- Carries one free-turning side wheel of a pool robot and turns with it.
- Datum: inner face of the tub's wall; distances run outward along the axis.
- Plain plastic bearing: an 8.3 mm bore from 0 to 15 mm.
- Wheel hub, of polypropylene: starts at 15.4 mm, with a blind 7.9 mm bore, full to 26.5 mm, whose conical end reaches 28.9 mm. The wheel is pressed on from outside.
- The axle goes in from inside the tub and must keep the wheel from coming off.
- Load: 100 N when the robot is set down full of water, at 18.5 mm.
- About 40 rpm, in chlorinated water with sand.
- Needed: 100,000 a year, two in each robot.

A headed pin does the whole job: the head holds inside the tub, the knurled press fit holds the wheel outside. At 100,000 a year it is headed from wire, with little waste and no turning. Pool water calls for 316 stainless.

The shank is 8 mm. That leaves 0.3 mm in the bearing, so grains of sand can pass, and 0.1 mm of interference in the hub. On a smooth shank that wouldn't keep the wheel on: polypropylene creeps, and the grip fades with it. So the shank has a rolled diamond knurl, 8.2 mm across its crests, from 17 to 26 mm from the head. It still passes through the 8.3 mm bearing, runs clear of it and bites 0.15 mm deep into the hub's wall, where the creeping plastic settles into its grooves. The model shows it as a plain band, as wide as its crests. The load acts only 3.5 mm beyond the bearing: 100 x 3.5 = 350 N mm on 50 mm³ is 7 MPa, so the bores set the diameter, not strength.

The head is 13 mm across and 2.5 mm thick, which gives it a 2.3 mm rim on the wall round the bore. The shank is 27.5 mm long. With the head 0.4 mm off the wall its end would reach 27.1 mm, so it bottoms in the bore's conical end as the wheel is pressed on. A tapered end leads it into the hub.

The model, in FreeCAD:

```python
"""Wheel axle. z runs outward from the underside of the head, which is drawn 0.4 mm inward of the tub's wall."""

import FreeCAD as App
import Part
from FreeCAD import Vector

AXLE_D = 8
AXLE_HEAD_D = 13
AXLE_HEAD_H = 2.5
AXLE_L = 27.5
AXLE_KNURL_D = 8.2  # across the crests: under the bearing's 8.3, over the hub's 7.9
AXLE_KNURL_Z = (17, 26)  # within the hub, clear of the bearing


def turned(profile):
    """A body of revolution about z from (radius, height) corners."""
    points = [Vector(r, 0, z) for r, z in profile]
    face = Part.Face(Part.makePolygon(points + points[:1]))
    return face.revolve(Vector(0, 0, 0), Vector(0, 0, 1), 360)


def pin_profile(d, length, head_d, head_h):
    return [(0, -head_h), (head_d / 2 - 0.4, -head_h), (head_d / 2, 0.4 - head_h), (head_d / 2, 0), (d / 2, 0), (d / 2, length - 0.8), (d / 2 - 0.5, length), (0, length)]


AXLE_PROFILE = pin_profile(AXLE_D, AXLE_L, AXLE_HEAD_D, AXLE_HEAD_H)

axle = turned(AXLE_PROFILE)
# Rolled diamond knurl, drawn as a plain band at its crests
start, end = AXLE_KNURL_Z
knurl = Part.makeCylinder(AXLE_KNURL_D / 2, end - start, Vector(0, 0, start))

result = axle.fuse(knurl).removeSplitter()
Part.show(result)
```
